A strut inside our locking pliers carries the clamping thrust, 4.1 kN at the rated bite, from the hand lever to the adjusting screw. Datum: its swivel point at the screw end; the hand lever's pin is at (67.5, 0).

At the screw end it pushes on an M10 screw's tip, hollowed to a spherical radius of 8 mm. It slides and swings there in a tube of 15.8 mm bore, passing out through a 5.4 mm slot. The end must not escape through the slot.

At the other end it turns on a 7 mm pin, centred between walls 6.4 mm apart. When locked, it must land on the release lever's nose near (32, -20.5). That nose is two sheet edges, 5.2 mm over the outside. Swung back 78 degrees, it must stop against the hand lever's inner back, about 16.5 mm from the pin.

Little oil, some damp; 200,000 a year.

A flat plate does for the strut, since everything moves in one plane. Only its two ends need to be wider. I blank it from 5 mm C45, which clears the 5.4 mm slot, and coin both ends in one stroke before hardening to 45 HRC and nickel plating.

The tail becomes a slice of a ball of 7.8 mm radius, 7 mm wide. It swivels in the screw's hollow, has 0.1 mm a side in the tube, and can't pass the slot. A dish pressed into each face supplies the metal for the wider rim.

Round the 7.2 mm pin hole, a groove 0.5 mm deep throws up a boss of the same height on each face. The 6 mm over the bosses centres the link between the walls. Bearing pressure on the pin is 4,100 / (7 × 6) = 98 MPa.

A rounded lobe reaches down to the release lever and lands on both its edges. A nose beyond the pin meets the hand lever's back and ends the opening.

CAD program (CadQuery, mm):

```python
"""Toggle link."""

import cadquery as cq

SHEET = 1.8  # both handles
WEB = 6  # the moving jaw and the link's boss, which turn in the channels
PIVOT = 7.2  # the oiled bore for the 7 mm pin
LINK_L = 67.5  # from the pin to the middle of the link's tail
TUBE_R = 9.7
LINK_T = 5
BOSS_R, MOAT_R = 5, 6.1  # a groove coined round the pin hole throws up a boss as high as it is deep, which centres the link in the channel
TAIL_R = TUBE_R - SHEET - 0.1  # the tail is coined to a slice of a ball, which beds in the tube and in the screw's tip
EAR_W, EAR_R, DISH_R, DISH_DEPTH = 7, 6, 4.4, 0.75  # a dish in each face throws up the same volume as a rim, which is wider than the slot
LINK = [(0, 6, 0), (0, -5.6, 0), (24.5, -5.8, 9), (27.8, -20.5, 4.8), (36.5, -20.5, 4.8), (39.5, -7.8, 8), (73, -9, 9),
        (86.4, 8.3, 2.5), (60, 7.2, 20), (28, -0.6, 8), (23, 8, 3), (12, 8, 20)]  # the nose beyond the pin stops the opening


def plate(corners, thickness):
    body = cq.Workplane("XY").polyline([c[:2] for c in corners]).close().extrude(thickness / 2, both=True)
    for x, y, radius in corners:
        if radius:
            body = body.edges(cq.selectors.NearestToPointSelector((x, y, 0))).fillet(radius)
    return body


tail = cq.Workplane("XY").sphere(TAIL_R).intersect(cq.Workplane("XY").box(2 * TAIL_R + 1, 2 * TAIL_R + 1, EAR_W))
dish = cq.Workplane(obj=cq.Solid.makeCone(
    EAR_R, DISH_R, (EAR_W - LINK_T) / 2 + DISH_DEPTH, pnt=cq.Vector(0, 0, EAR_W / 2), dir=cq.Vector(0, 0, -1)))
pivot = cq.Workplane("XY", origin=(LINK_L, 0, 0))
moat = pivot.workplane(offset=LINK_T / 2).circle(MOAT_R).extrude((WEB - LINK_T) / 2, both=True)

link = (
    tail.union(plate(LINK, LINK_T))
    .cut(dish)
    .cut(dish.mirror("XY"))
    .cut(moat)
    .cut(moat.mirror("XY"))
    .union(pivot.circle(BOSS_R).extrude(WEB / 2, both=True))
    .cut(pivot.circle(PIVOT / 2).extrude(WEB, both=True))
)

result = link
```
